A turning steel M4 × 0.7 screw closes a prosthetic finger by way of this slider. Datum: screw axis for heights; link pin, finger straight, for lengths towards the motor; mm.

- It travels 11.2 towards the motor.
- A steel link, 2 thick with an eye of radius 2, pulls or pushes on a 2.012 pin, 6.9 above the screw. It leaves forwards, up to 16° upwards.
- Guide channel, anodised aluminium: floor at −3.3, roof at 10.3, length −3 to 17.5. One side wall stands 3.7 from the screw's axis; the other side is open for fitting.
- Above height 5.9 the channel runs on to 29.2. Its floor reaches forwards to 14.2 as a shelf, whose underside is at 3.4.
- The channel's inside corners have a radius of 2.1, or 1.6 at its upper rear end. The shelf's front edges are rounded with 1.1.
- Pull 180 N in grip; push 960 N in an overload with the finger straight.
- The slider must not jam or tilt. Greased.
- 600 a year, four per hand.

The link acts 6.9 mm above the screw, so every load tries to tilt the slider: 960 × 6.9 = 6,600 Nmm. A short block would jam. I give it a tail that runs on in the upper channel, so that front and tail bear 16.6 mm apart and the guide sees about 400 N.

In an overload with the finger straight, the tail rests on the shelf. A notch behind the pin lets the lower body pass under that shelf at the end of the stroke.

Phosphor bronze slides well on a steel screw and in a metal guide. The piece is milled from bar, 7 mm wide, with 0.05 mm of play at floor and roof. The M4 thread is 8.2 mm long, nearly twelve turns, and is tapped in a jig parallel to the guide faces. A 2.2 mm slot takes the link, and a reamed hole holds the pin.

The two front corners have a radius of 2.1, like the channel's; the slider's other outside corners have 1.5. With the finger straight, front corners of 1.5 would clear the channel's by only 0.01 mm when the slider floats midway, and foul them by 0.03 mm when it lies on floor or roof. With 2.1 it lies there on its flats alone, and its front face stays 0.4 mm off the channel's end.

The model, in build123d:

```python
"""Drive nut. y runs from the link pin towards the motor; z = 0 lies 4.5 above the screw's axis."""

import math
from build123d import *

CUT = Mode.SUBTRACT
LINK_PIN_D = 2
RUN = 0.05  # a running fit, over its nominal size
SIDE_PLAY = 0.1
RECESS_D = 5.5
LINK_T = 2
SLOT_W = LINK_T + 2 * SIDE_PLAY
LEAD_IN = 0.3
SCREW_Z = -4.5
WINDOW = (13.3, 33.8, -7.8, 5.8)  # the nut's guide: y from, y to, floor, roof; these two y count from the knuckle's axis, 16.3 ahead of the link pin
GALLERY_FLOOR = 1.4
LEAD_D = 4
NUT_PIN_Z = 2.4
NUT_W, NUT_FRONT, NUT_BACK, NUT_R = 7, -2.6, 5.6, 1.5
NUT_FRONT_R = 2.1  # as the guide's own corners, which a radius of 1.5 would foul with the finger straight
NUT_SLOT_END, NUT_SLOT_Z = 3, 0.1
NUT_NECK, NUT_JAW_Z, NUT_NECK_R = 2.6, -1.25, 1.3  # the notch that passes over the shelf
NUT_TAIL = 17.6  # front and tail bear 16.6 apart either way, and keep the nut from cocking


def across(x=0):
    """Sketch plane for (y, z); it extrudes towards +x."""
    return Plane.YZ.offset(x)


def upright(y=0):
    """Sketch plane for (x, z); it extrudes towards -y."""
    return Plane.XZ.offset(-y)


def level(z=0):
    return Plane.XY.offset(z)


def polar(length, angle, start=(0, 0)):
    return start[0] + length * math.cos(math.radians(angle)), start[1] + length * math.sin(math.radians(angle))


def heading(a, b):
    return math.degrees(math.atan2(b[1] - a[1], b[0] - a[0]))


def closed(plane, runs):
    """A face through sharp points and three-point arcs, joined by lines."""
    edges = []
    for run, following in zip(runs, runs[1:] + runs[:1]):
        if len(run) == 3:
            edges.append(Edge.make_three_point_arc(*run))
        if math.dist(run[-1], following[0]) > 1e-6:
            edges.append(Edge.make_line(run[-1], following[0]))
    face = Face(Wire(edges))
    return plane * (face if face.normal_at().Z > 0 else -face)


def outline(plane, corners):
    """A polygon of (u, v) or (u, v, fillet radius)."""
    runs = []
    for before, corner, after in zip(corners[-1:] + corners[:-1], corners, corners[1:] + corners[:1]):
        if len(corner) == 2 or not corner[2]:
            runs.append([corner[:2]])
            continue
        back, radius = heading(corner, before), corner[2]
        half = ((heading(corner, after) - back + 180) % 360 - 180) / 2
        leg, sag = radius / math.tan(math.radians(abs(half))), radius / math.sin(math.radians(abs(half))) - radius
        runs.append([polar(leg, back, corner), polar(sag, back + half, corner), polar(leg, back + 2 * half, corner)])
    return closed(plane, runs)


def block(plane, u0, u1, v0, v1, radius=0):
    return outline(plane, [(u0, v0, radius), (u1, v0, radius), (u1, v1, radius), (u0, v1, radius)])


def discs(plane, d, *centres):
    return [plane * Pos(*centre) * Face(Wire.make_circle(d / 2)) for centre in centres or [(0, 0)]]


def half_section(points):
    """(radius, z) outline of a turned piece."""
    return outline(Plane.XZ, points)


def press_seat(mouth, d, depth, recess=0):
    """A reamed hole with its lead-in, below a place; recess is the depth for a bush's flange."""
    r, flange = d / 2, [(RECESS_D / 2, 0), (RECESS_D / 2, -recess)] * bool(recess)
    revolve(mouth * half_section([(0, 0), *flange, (r + LEAD_IN, -recess), (r, -recess - LEAD_IN), (r, -depth), (0, -depth)]), Axis.Z.located(mouth), mode=CUT)


def pin_seats(d, width, *centres):
    """Across a piece, for dowels that come from +x."""
    for centre in centres:
        press_seat(Pos(width / 2, *centre) * TO_X, d, width)


TO_X = Rot(0, 90, 0)

sole, tail, top = WINDOW[2] + RUN, GALLERY_FLOOR + RUN, WINDOW[3] - RUN
with BuildPart() as nut:
    extrude(outline(across(), [(NUT_FRONT, sole, NUT_FRONT_R), (NUT_BACK, sole, NUT_R), (NUT_BACK, NUT_JAW_Z, NUT_R), (NUT_NECK, NUT_JAW_Z, NUT_NECK_R), (NUT_NECK, tail, NUT_NECK_R),
                               (NUT_TAIL, tail, NUT_R), (NUT_TAIL, top, NUT_R), (NUT_FRONT, top, NUT_FRONT_R)]), NUT_W / 2, both=True)
    extrude(block(level(NUT_SLOT_Z), -SLOT_W / 2, SLOT_W / 2, 2 * NUT_FRONT, NUT_SLOT_END, SLOT_W / 2), WINDOW[3] - NUT_SLOT_Z, mode=CUT)
    pin_seats(LINK_PIN_D, NUT_W, (0, NUT_PIN_Z))
    extrude(discs(upright(NUT_BACK), LEAD_D, (0, SCREW_Z)), NUT_BACK - NUT_FRONT, mode=CUT)

result = nut.part
```
